Inside a mobile robot's cabinet, the electrics need a shelf above the battery. Datum: the battery's centre, on the cabinet floor; y is the way the battery slides out.

The battery is 240 mm (x) by 400 mm (y) and 192 mm high, with handles at both y ends. Deck rails pass 381 mm above the floor; leave 150 mm under them for units and leads. Leads drop through the floor from x = -149 outward, between y = -70 and 70. Fan filters begin at x = 179. For the shelf's own screws the floor has four M4 threads, at (±144, ±165).

The units weigh 3.5 kg. Their M4 screws enter from above, at (x, y): (-115,-175), (5,-175), (-115,-15), (5,-15), (35,-175), (115,-55), (32,-45), (118,55), (-105,5), (-25,65), (-8,5), (14,79), (87,90), (113,180), (-96,102), (-54,168), (-6,102), (36,168).

Dry, filtered air. 300 a year.

A hood open at both ends lets the battery slide out under the shelf once its own leads are unplugged and its two screws are out. I bend it from one 2 mm sheet: two feet, two sides and the top. Galvanised steel needs no paint in dry air, and laser cutting with four bends needs no tool of its own.

Inside it is 258 mm wide, so the battery has 9 mm on each side. The top stands at 210 mm, which leaves 16 mm over the battery and 171 mm under the rails. At 390 mm it is a little shorter than the battery, so the handles stay free.

Nobody can hold a nut beneath the shelf once the battery is in. The 18 holes are therefore 5.4 mm, for self-clinching M4 nuts. The feet turn outward, where their four screws can be reached. On the lead side the foot would stand in the way of the cables, so its edge is notched 10 mm deep over 170 mm.

CAD program (build123d, mm):

```python
"""Battery bay."""

from dataclasses import dataclass
from functools import cache
from math import radians, tan
from build123d import *

CLEAR = {3: 3.4, 4: 4.5, 5: 5.5, 6: 6.6, 8: 9, 10: 11}  # ISO 273 medium
CLINCH_HOLE = 5.4  # self-clinching nuts M4
SHEET_T = 2  # bent at an inside radius of one thickness
CABINET_Z = 189
TAB = 22  # how far the feet stand out from the sides
CABINET_FLOOR_T = 5
CABINET_TOP = CABINET_Z + CABINET_FLOOR_T
BAY_X, BAY_W, BAY_L, BAY_TOP = 235, 262, 390, 404
BAY_NOTCH = (10, 170)  # in its inner foot, where cables drop into the base


@dataclass(frozen=True)
class Unit:
    """A bought box that stands on two feet, which run along y, with a screw at each end of them."""
    size: tuple
    m: int
    screws: int  # two of them lie on a diagonal
    at: tuple
    foot_t: float = 2

    foot = property(lambda u: 2.5 * u.m)
    holes = property(lambda u: [(i * (u.size[0] - u.foot) / 2, j * (u.size[1] + u.foot) / 2) for i, j in ((-1, -1), (1, 1), (-1, 1), (1, -1))[:u.screws]])


COMPUTER = Unit((130, 150, 55), 4, 4, (180, -95, BAY_TOP))
SAFETY_CONTROLLER = Unit((90, 110, 75), 4, 2, (310, -115, BAY_TOP))
CONVERTER = Unit((96, 90, 38), 4, 2, (310, 5, BAY_TOP))
FUSE_BLOCK = Unit((90, 50, 32), 4, 2, (170, 35, BAY_TOP))
CONTROL_FUSES = Unit((32, 64, 30), 4, 2, (238, 42, BAY_TOP))
BREAKER = Unit((36, 80, 68), 4, 2, (335, 135, BAY_TOP))
CONTACTORS = [Unit((52, 56, 58), 4, 2, (x, 135, BAY_TOP)) for x in (160, 250)]
DOWN = (Align.CENTER, Align.CENTER, Align.MAX)


def outline(corners, plane=Plane.XY):
    """A closed sketch. A corner's third number rounds it, or chamfers it if negative."""
    with BuildSketch(plane) as sketch:
        with BuildLine():
            Polyline(*[c[:2] for c in corners], close=True)
        make_face()
        for x, y, size in (c for c in corners if len(c) > 2 and c[2]):
            corner = sketch.vertices().sort_by_distance((x, y, 0))[0]
            fillet(corner, size) if size > 0 else chamfer(corner, -size)
    return sketch.sketch


def strip(line, plane=Plane.XY, t=SHEET_T, r=SHEET_T):
    """The edge of a bent sheet that lies to the left of the line."""
    ways = [(Vector(b) - Vector(a)).normalized() for a, b in zip(line, line[1:])]
    near, far = [], []
    for point, a, b in zip(line, [ways[0], *ways], [*ways, ways[-1]]):
        turn = a.cross(b).Z
        across = Vector(point) + Vector(-a.Y - b.Y, a.X + b.X) * (t / (1 + a.dot(b)))
        radii = (0, 0) if abs(turn) < 1e-6 else (r + t, r) if turn > 0 else (r, r + t)
        near.append((*point, radii[0]))
        far.append((across.X, across.Y, radii[1]))
    return outline(near + far[::-1], plane)


def drill(places, d, depth, pointed=False):
    with Locations(*places):
        Cylinder(d / 2, depth, align=DOWN, mode=Mode.SUBTRACT)
        if pointed:
            with Locations((0, 0, -depth)):
                Cone(0, d / 2, d / 2 / tan(radians(59)), align=DOWN, mode=Mode.SUBTRACT)


def spots(points, z=0.0):
    return [Pos(x, y, z) for x, y in points]


def grid(dx, dy):
    return [(i * dx / 2, j * dy / 2) for i in (-1, 1) for j in (-1, 1)]


def unit_holes(units):
    return [(u.at[0] + x, u.at[1] + y) for u in units for x, y in u.holes]


BAY_UNITS = [COMPUTER, SAFETY_CONTROLLER, CONVERTER, FUSE_BLOCK, CONTROL_FUSES, BREAKER, *CONTACTORS]
BAY_SCREWS = [(BAY_X + x, y) for x, y in grid(BAY_W + 26, BAY_L - 60)]


@cache
def make_battery_bay():
    """A hood over the battery, whose top is the shelf for the electrics. The brief's datum lies at (BAY_X, 0, CABINET_TOP)."""
    left, right = BAY_X - BAY_W / 2, BAY_X + BAY_W / 2
    foot = CABINET_TOP + SHEET_T
    with BuildPart() as bay:
        extrude(strip([(right + TAB, foot), (right, foot), (right, BAY_TOP), (left, BAY_TOP), (left, foot), (left - TAB, foot)], Plane.XZ), amount=BAY_L / 2, both=True)
        with BuildSketch(Plane.XY.offset(CABINET_TOP)):
            with Locations((left - TAB, 0)):
                RectangleRounded(2 * BAY_NOTCH[0], BAY_NOTCH[1], 5)
        extrude(amount=SHEET_T, mode=Mode.SUBTRACT)
        drill(spots(BAY_SCREWS, foot), CLEAR[4], SHEET_T)
        drill(spots(unit_holes(BAY_UNITS), BAY_TOP), CLINCH_HOLE, SHEET_T)
    return bay.part


result = make_battery_bay()
```
